Last gear and output shaft in one, for a model-car servo. Heights in mm run up from the wheel's underside, on its axis.

- Driven by a 10-tooth pinion: module 0.5, 25 degrees, shift +0.2, centres 8.75, ratio 2.5. Stall torque 0.33 N m.
- Turns on a fixed ⌀3.97 spigot, 1.8 high, and in a ⌀5 bush from 7.7 to 9.3. An O-ring runs above the bush.
- Turns a sensor without play. Its ⌀2 shaft rises to 5.7, with flats 1.3 apart over the last 3.9.
- Another wheel, ⌀11.7 on the pinion's axis, turns between 4.55 and 7.35.
- Case ribs, 4.4 or more from the axis and above 4.55, must stop it 105 degrees each way; their faces lie 1 mm off the radius.
- Carries a standard 25-tooth, 5 mm horn between 11.3 and 14, with a 2 mm thread-forming screw.
- Room for the wheel: ⌀13.7.
- It must be light and work in damp; 200,000 a year.

Moulding puts the wheel, stop, shaft and spline in one piece with no joint to slip. I use PA6-GF30 for light, tough teeth.

The ratio gives 25 teeth, and a shift of -0.2 fits the centres. The mesh carries 53 N, spread over a 4.2 mm face. The stop lug is 2 mm wide and reaches 5.5 mm. Its middle ends just short of the tooth gap below, which bottoms at 5.53 mm, and its corners stand over teeth, so it draws from the mould.

The lower bore has 0.03 play. The journal is ⌀4.95, leaving 0.05 in the bush because nylon swells. Four small ribs in the sensor slot stand 0.06 closer than the flats, so they grip without play. The slot ends at 6 and the ⌀1.7 horn-screw hole at 8.5, leaving a solid wall between that keeps water out. At the spline, stall gives only about 18 MPa in shear. A ring of coring 2.8 deep thins the wheel's heavy middle so that it shrinks evenly.

CAD program (build123d, mm):

```python
"""Output gear."""

import math
from collections import namedtuple
from build123d import *

HEIGHT = 31
DRAFT = 0.5
BOSS_H = 1.7
LEAD_IN = 0.3
Stage = namedtuple("Stage", "module pinion wheel pressure_angle shift centres")
OUTPUT_CENTRES = 8.75
STAGE_4 = Stage(0.5, 10, 25, 25, 0.2, OUTPUT_CENTRES)  # 53 N and 59 MPa at stall
PINION_ADDENDUM, WHEEL_ADDENDUM, THINNING = 0.9, 1, 0.04  # in modules
JOURNAL_PLAY = 0.05  # in the bush, where damp polyamide swells by 0.02
END_PLAY = 0.1
FLOAT = 0.15
FACE_GAP = 0.35
FIRST_FACE = 0.9
SECOND_FACE = 1.2
OUTPUT_FACE = 4.2
FIRST_Z = 18.6
SECOND_Z = FIRST_Z + FIRST_FACE + FACE_GAP
THIRD_Z = OUTPUT_Z = SECOND_Z + SECOND_FACE + FACE_GAP
OUTPUT_HUB_D = 5.4
OUTPUT_CORE = (6.6, 8.6, 2.8)  # ring-shaped coring under the wheel: inner and outer diameter, depth
LUG_W = 2
LUG_H = 2
LUG_REACH = 5.5
SPLINE_D, SHAFT_TOP = 4.92, 35.4  # the 5 mm size of the 25T servo spline
SPLINE_TEETH, SPLINE_ROOT_D = 25, 4.6  # 25T servo spline for the horn
HORN_HOLE_D, HORN_HOLE_L = 1.7, 5.5  # for the horn's 2 mm thread-forming screw
SEAT_D = 4
SEAT_H = 1.8
SLOT_PLAY, SLOT_RIB_R, SLOT_RIB_PITCH, SLOT_RIB_L = 0.2, 0.25, 1, 2  # the potentiometer's drive
SLOT_GRIP = 0.06  # its ribs stand this much closer than the shaft's flats
BUSH_BORE = 5
BUSH_Z = 29.1
JOURNAL_D = BUSH_BORE - JOURNAL_PLAY
POT_SHAFT_D = 2
POT_FLATS = 1.3
POT_FLAT_L = 3.6
TO_MOTOR = 180
ON_BASE = (Align.CENTER, Align.CENTER, Align.MIN)


def lean(height, angle=DRAFT):
    """How far a drafted wall moves over this height."""
    return height * math.tan(math.radians(angle))


def polar(radius, angle):
    return radius * math.cos(angle), radius * math.sin(angle)


def level(z, x=0, y=0):
    return Plane(origin=(x, y, z))


def count_and_shift(stage, pinion):
    if pinion:
        return stage.pinion, stage.shift
    return stage.wheel, stage.centres / stage.module - (stage.pinion + stage.wheel) / 2 - stage.shift


def tip_radius(stage, pinion=False):
    count, shift = count_and_shift(stage, pinion)
    return stage.module * (count / 2 + shift + (PINION_ADDENDUM if pinion else WHEEL_ADDENDUM))


def root_blend(base, root, half_gap):
    """The involute's roll angle at which a full-round root runs into it without a corner; half_gap is an angle on the base circle."""
    radius = base - root
    for _ in range(20):
        roll = math.sqrt(max(((root + radius) / base) ** 2 - 1, 0))
        radius = base * (half_gap + roll - math.atan(roll))
    return roll - radius / base


def teeth(stage, z, mate, pinion=False):
    """Involute teeth with round roots; a pinion's flanks run down to its base circle.
    Toward its mate, at that angle from x, a wheel has a tooth and a pinion a gap."""
    module = stage.module
    count, shift = count_and_shift(stage, pinion)
    pressure, pitch = math.radians(stage.pressure_angle), 2 * math.pi / count
    base = module * count / 2 * math.cos(pressure)
    tip, root = tip_radius(stage, pinion), module * (count / 2 + shift - 1.25)
    half_at_base = (math.pi / 2 + 2 * shift * math.tan(pressure) - THINNING) / count + math.tan(pressure) - pressure
    first = 0 if pinion else root_blend(base, root, pitch / 2 - half_at_base)
    foot, last = base * math.hypot(1, first), math.sqrt((tip / base) ** 2 - 1)
    rolls = [first + (last - first) * k / 4 for k in range(5)]
    flank = [(base * math.hypot(1, t), half_at_base - t + math.atan(t)) for t in rolls]
    rising, falling = ([polar(r, way * half) for r, half in flank] for way in (-1, 1))
    with BuildLine() as tooth:
        Spline(*rising)
        ThreePointArc(rising[-1], (tip, 0), falling[-1])
        Spline(*falling)
        ThreePointArc(falling[0], polar(root, pitch / 2), polar(foot, pitch - flank[0][1]))
    places = [Rot(0, 0, mate + 360 / count * (k + 0.5 * pinion)) for k in range(count)]
    with BuildSketch(level(z)) as outline:
        make_face([place * edge for place in places for edge in tooth.edges()])
    return outline.sketch


def cored_hole(x, y, z, diameter, depth, lead_in=0.0):
    """A cored hole from its mouth at z, upward if depth is positive; it has this diameter at its far end."""
    r, way = diameter / 2, math.copysign(1, depth)
    mouth = r + (lean(abs(depth)) if abs(depth) > 3 else 0)
    rim = [(mouth + lead_in, 0), (mouth, way * lead_in)] if lead_in else [(mouth, 0)]
    with BuildPart() as hole:
        with BuildSketch(Plane(origin=(x, y, z), x_dir=(1, 0, 0), z_dir=(0, -1, 0))):
            Polygon((0, 0), *rim, (r, depth), (0, depth), align=None)
        revolve(axis=Axis((x, y, z), (0, 0, 1)))
    return hole.part


def sensor_slot():
    """The potentiometer's flats are pushed in between four small ribs, which grip them and turn it without play"""
    mouth, depth = SEAT_H + LEAD_IN, POT_FLAT_L + LEAD_IN
    length, width = POT_SHAFT_D + LEAD_IN, POT_FLATS + SLOT_PLAY
    ribs = [(sx * SLOT_RIB_PITCH / 2, sy * ((POT_FLATS - SLOT_GRIP) / 2 + SLOT_RIB_R)) for sx in (-1, 1) for sy in (-1, 1)]
    with BuildPart() as slot:
        with BuildSketch(level(mouth)):
            Rectangle(length, width)
        extrude(amount=depth, taper=DRAFT)
        with BuildSketch(level(mouth)):
            Rectangle(length + 2 * LEAD_IN, width + 2 * LEAD_IN)
        extrude(amount=2 * LEAD_IN, taper=45)
        with Locations(*[(x, y, mouth + depth - SLOT_RIB_L) for x, y in ribs]):
            Cylinder(SLOT_RIB_R, SLOT_RIB_L, align=ON_BASE, mode=Mode.SUBTRACT)
            Cone(SLOT_RIB_R / 2, SLOT_RIB_R, LEAD_IN, align=(Align.CENTER, Align.CENTER, Align.MAX), mode=Mode.SUBTRACT)
    return slot.part


shoulder, neck, top = (z - OUTPUT_Z for z in (BUSH_Z - FLOAT, HEIGHT + BOSS_H, SHAFT_TOP))
pitch, crest, root = 2 * math.pi / SPLINE_TEETH, SPLINE_D / 2, SPLINE_ROOT_D / 2
with BuildPart() as shaft:  # 25T spline, with a lead-in for the horn
    with BuildSketch(level(neck)):
        with BuildLine():
            for k in range(2 * SPLINE_TEETH):
                ThreePointArc(polar((crest + root) / 2, pitch * (k - 0.5) / 2), polar(root if k % 2 else crest, pitch * k / 2),
                              polar((crest + root) / 2, pitch * (k + 0.5) / 2))
        make_face()
    extrude(amount=top - neck)
    with Locations((0, 0, neck)):
        Cone(root - END_PLAY + top - neck, root - END_PLAY, top - neck, align=ON_BASE, mode=Mode.INTERSECT)
with BuildPart() as gear:
    # Wheel, hub and stop lug
    extrude(teeth(STAGE_4, 0, TO_MOTOR), OUTPUT_FACE)
    with Locations((0, 0, OUTPUT_FACE)):
        Cone(OUTPUT_HUB_D / 2 + lean(shoulder - OUTPUT_FACE, 1.2 * DRAFT), OUTPUT_HUB_D / 2, shoulder - OUTPUT_FACE, align=ON_BASE)
        Box(LUG_REACH, LUG_W, LUG_H, align=(Align.MIN, Align.CENTER, Align.MIN))
    with Locations((0, 0, shoulder)):
        Cylinder(JOURNAL_D / 2, neck - shoulder, align=ON_BASE)
    add(shaft.part)
    # Coring, the bore for the seat, the slot for the potentiometer and the horn screw's hole
    with BuildSketch():
        Circle(OUTPUT_CORE[1] / 2)
        Circle(OUTPUT_CORE[0] / 2, mode=Mode.SUBTRACT)
    extrude(amount=OUTPUT_CORE[2], mode=Mode.SUBTRACT)
    add(cored_hole(0, 0, 0, SEAT_D, SEAT_H + LEAD_IN, END_PLAY), mode=Mode.SUBTRACT)
    add(sensor_slot(), mode=Mode.SUBTRACT)
    add(cored_hole(0, 0, top, HORN_HOLE_D, -HORN_HOLE_L, END_PLAY), mode=Mode.SUBTRACT)

result = gear.part
```
